A sprung pawl fixes every stop of a feeder's tape sprocket, within ±0.05 mm at the tape. Please design the bush on which the pawl rocks: under 1°, up to 120 times a second, greased.

The journal is stainless steel, 5.96 mm in diameter, between two flat faces 6.2 mm apart. The pawl is a 1.5 mm steel plate with a round eye 10.4 mm across; you may choose the hole in it. The plate's outer face lies beside one of the journal's end faces.

Measured inward from that outer face, the pawl's spring pulls with 30 N at 3.85 mm. Its roller pushes with 13.5 N, in the worst case 1.15 mm outside the face. Together they load the journal with up to 43 N.

There are two pawls in a feeder, which makes 40,000 bushes a year.

On its own, the 1.5 mm plate would be a poor bearing: it could tilt on the journal and take the roller out of line. The bush therefore fills the journal's length, 6.1 mm of the 6.2 mm, with 0.1 mm of end play. The spring pulls well inside the bush, with 30 × 3.85 = 116 N mm about the outer face. The roller's 13.5 × 1.15 = 16 N mm cannot cock the pawl against that.

Phosphor bronze runs well on greased stainless steel, and the pressure is only 43/(6 × 6.1) = 1.2 MPa. The bore is 6 mm, which gives 0.04 mm of play in the body. Within the plate, the press fit squeezes the spigot's 0.5 mm wall and closes the bore by nearly 0.02 mm; the 0.02 mm left there still lets the pawl rock freely. The spring always holds that play to one side, so it does not move the stop.

A 7.02 mm spigot is pressed into a 7 mm hole in the plate, up to the shoulder of the 8 mm body. I turn and ream the bush in one set-up, so that bore and spigot are concentric, from 8 mm bar that needs no turning outside.

The model, in OpenSCAD:

```openscad
// Pawl bush. Pressed into the pawl up to its shoulder. The spring pulls within its length, and so cannot cock the pawl.

$fn = 96;

TIGHT = 0.02;  // the spigot's interference in the plate's hole
EDGE_BREAK = 0.2;
PAWL_T = 1.5;
PAWL_BORE = 7;
PAWL_BUSH = [8, 6, 6.1];

r = PAWL_BUSH[0] / 2;
bore = PAWL_BUSH[1] / 2;
spigot = (PAWL_BORE + TIGHT) / 2;
end = PAWL_BUSH[2];

module bush() {
    rotate_extrude()
        polygon([
            [bore, 0],
            [spigot - EDGE_BREAK, 0],
            [spigot, EDGE_BREAK],
            [spigot, PAWL_T],
            [r, PAWL_T],
            [r, end],
            [bore, end]
        ]);
}

bush();
```
